A drone's arm folds on a pin, and friction slows it if it is let go. This part is the fixed face that one friction lining rubs on. Sizes count from the pin's axis.

- The pin's shank is 7.97 mm. Its 10.97 mm head presses on the outer side of the part with 2 kN.
- The lining on the inner side turns with the arm. It is a ring 8.2 x 17 mm with friction of 0.35.
- The part sits in a 2.4 mm gap between the lining and a fixed ear of 9 mm radius, and must be free to move along the pin.
- A flat fixed wall stands 9 mm behind the axis, parallel to it.
- The part must not turn with the arm, which folds through 90°.
- Outdoor use, dust and damp grass.
- 300 a year.

The lining drags on the plate with 2,000 N x 0.35 x 6.6 mm = 4.6 N m, so the plate needs something to hold it. The wall behind the pin is already there. I give the plate a straight back 8.9 mm from the hole's centre, 0.1 mm off that wall. It turns about a degree before a corner touches, and the corner then carries about 520 N. No tab or extra pin is needed.

The front is a half round of 8.9 mm radius, which covers the whole lining and stays inside the ear's outline.

Stainless 304 keeps a clean rubbing face without a coating that would wear off. At 2 mm thick it leaves 0.4 mm of the gap free, so the pin's force goes into the lining and not into the ear. Under the pin's head the pressure is 2,000 / 42 mm² = 48 MPa, far below yield.

The outline is laser-cut, and the 8.2 mm hole is drilled for a clean bore.

The model, in FreeCAD:

```python
"""Brake plate. Its straight back faces the fixed wall behind the pin, so that it does not turn with the arm."""

import FreeCAD as App
import Part
from FreeCAD import Vector

FOLD_AT = (9, -33)
LINING = (8.2, 17, 1)
BRAKE_T = 2
STACK_PLAY = 0.1

back = STACK_PLAY - FOLD_AT[0]
sides = Part.makePolygon([
    Vector(0, -back, 0),
    Vector(back, -back, 0),
    Vector(back, back, 0),
    Vector(0, back, 0),
])
front = Part.Arc(Vector(0, back, 0), Vector(-back, 0, 0), Vector(0, -back, 0)).toShape()
outline = Part.Wire(sides.Edges + [front])

plate = Part.Face(outline).extrude(Vector(0, 0, BRAKE_T))
plate = plate.cut(Part.makeCylinder(LINING[0] / 2, BRAKE_T))

result = plate
Part.show(result)
```
